The front of a round mopping robot needs a raised rim and a guard for the wall below it. Millimetres from the floor at the robot's centre, y ahead, z up.

- It sits on the shell's flat ledge at z 60, which is 1.6 thick, with 2.2 mm holes at radius 108, at 20, 60, 90, 120 and 160 degrees from +x.
- Behind it the shell's wall has radius 113.3 at z 60 and 113.9 at its foot, z 15.5. The guard covers it to the foot.
- The lid has radius 98 and its edge is at z 64. The rim is level with it and leaves a 3 mm groove.
- At each side the part ends at y 22 on radius 115; the end edge runs 19 degrees forward as it goes inward.
- It is fixed for life. A soft fringe 17 mm further out meets walls first, so it sees only knocks.
- 200,000 a year, no side slides.

Since the fringe takes the collisions, the guard need not move or spring. I make it a thin ABS moulding, cemented to the shell, which backs it.

A solid rim 14 mm wide and 4 mm high would sink on its visible face. I hollow it from below to 1.3 mm walls and close the ends, so the hollow does not show at the side.

The guard hangs from the rim's outer edge, 1.3 mm thick at the top and 1.1 mm at the foot. Its inside clears the shell by about half a millimetre, which leaves room for two large mouldings that are never quite round. Outside it leans 0.75 degrees, for a polished mould. The end faces lean 3 degrees, so the same straight opening frees them. The inner faces of the hollow's closed ends lean the same way, parallel to the outer end faces and 1.3 mm inside. Leaning 3 degrees the other way, they would make the hollow 0.14 mm shorter at its mouth than under the top, at each end, and it would hook on the core.

Five pegs, 1.5 mm at their tips, drop into the ledge's holes and locate the part while the cement sets.

The model, in OpenSCAD:

```openscad
// Bumper.

$fn = 96;
RING_FN = 360;
eps = 0.01;

WALL = 1.6;
DRAFT = 1;
SKIN_DRAFT = 0.75;  // polished outer walls
RIM_R = 115;
RIM_IN_R = 101;
TOP_Z = 64;
RIM_H = 4;
RIM_WALL = 1.3;  // the shell backs it
LEDGE_Z = TOP_Z - RIM_H;
NOTCH_FRONT_Y = 22;
NOTCH_ANGLE = 19;
NOTCH_DRAFT = 3;
SHELL_Z = 15.5;  // the lower edge of shell and bumper, behind the pad's fringe
PEG_R = 108;
PEG_D = 1.5;
BUMPER_PEGS = [20, 60, 90, 120, 160];
OUTER_ROUND = 0.8;
INNER_ROUND = 0.5;

inner = RIM_R - RIM_WALL;
top = TOP_Z - RIM_WALL;

// How far a drafted wall leans over a height.
function lean(height, angle = DRAFT) = abs(height) * tan(angle);

function arc(center, r, from, to, steps = 16) =
    [for (i = [0:steps]) let (a = from + (to - from) * i / steps)
        center + r * [cos(a), sin(a)]];

// A drafted post of diameter d at its tip, hanging from its root.
module boss(d, root, tip) {
    height = root + eps - tip;
    translate([0, 0, tip])
        cylinder(h = height, r1 = d / 2, r2 = d / 2 + lean(height));
}

// All that lies ahead of the part's end edges, which meet the rim's outside at y.
module rim_sector(y, inset = 0) {
    far = RIM_R + 15;
    slope = tan(NOTCH_ANGLE);
    apex = y + sqrt(pow(RIM_R, 2) - pow(y, 2)) * slope + inset;
    translate([0, 0, TOP_Z + 1])
        multmatrix([[1, 0, 0, 0],
                    [0, 1, tan(NOTCH_DRAFT), 0],
                    [0, 0, 1, 0],
                    [0, 0, 0, 1]])
            translate([0, 0, -TOP_Z])
                linear_extrude(TOP_Z)
                    polygon([[-far, apex - far * slope], [0, apex],
                             [far, apex - far * slope], [far, far], [-far, far]]);
}

// The skin and the rim with the hollow under it, as a full ring.
module ring() {
    room_in = RIM_IN_R + RIM_WALL;
    rotate_extrude($fn = RING_FN)
        polygon(concat(
            [[RIM_IN_R - lean(RIM_H), LEDGE_Z],
             [room_in - lean(top - LEDGE_Z), LEDGE_Z],
             [room_in, top],
             [inner, top],
             [inner + lean(top - SHELL_Z), SHELL_Z],
             [RIM_R + lean(TOP_Z - SHELL_Z, SKIN_DRAFT), SHELL_Z]],
            arc([RIM_R - OUTER_ROUND * tan((90 - SKIN_DRAFT) / 2), TOP_Z - OUTER_ROUND],
                OUTER_ROUND, SKIN_DRAFT, 90),
            arc([RIM_IN_R + INNER_ROUND * tan((90 - DRAFT) / 2), TOP_Z - INNER_ROUND],
                INNER_ROUND, 90, 180 - DRAFT)
        ));
}

// Closes the hollow at its ends, which lean as the outer end faces do, and so leave the core.
module end_walls() {
    difference() {
        rotate_extrude($fn = RING_FN)
            translate([RIM_IN_R + RIM_WALL / 2, LEDGE_Z])
                square([RIM_R - RIM_IN_R - RIM_WALL, RIM_H - RIM_WALL / 2]);
        rim_sector(NOTCH_FRONT_Y, RIM_WALL / cos(NOTCH_ANGLE));
    }
}

module bumper() {
    intersection() {
        union() {
            ring();
            end_walls();
        }
        rim_sector(NOTCH_FRONT_Y);
    }
    for (a = BUMPER_PEGS)
        rotate([0, 0, a])
            translate([PEG_R, 0, 0])
                boss(PEG_D, top, LEDGE_Z - WALL - 0.6);
}

bumper();
```
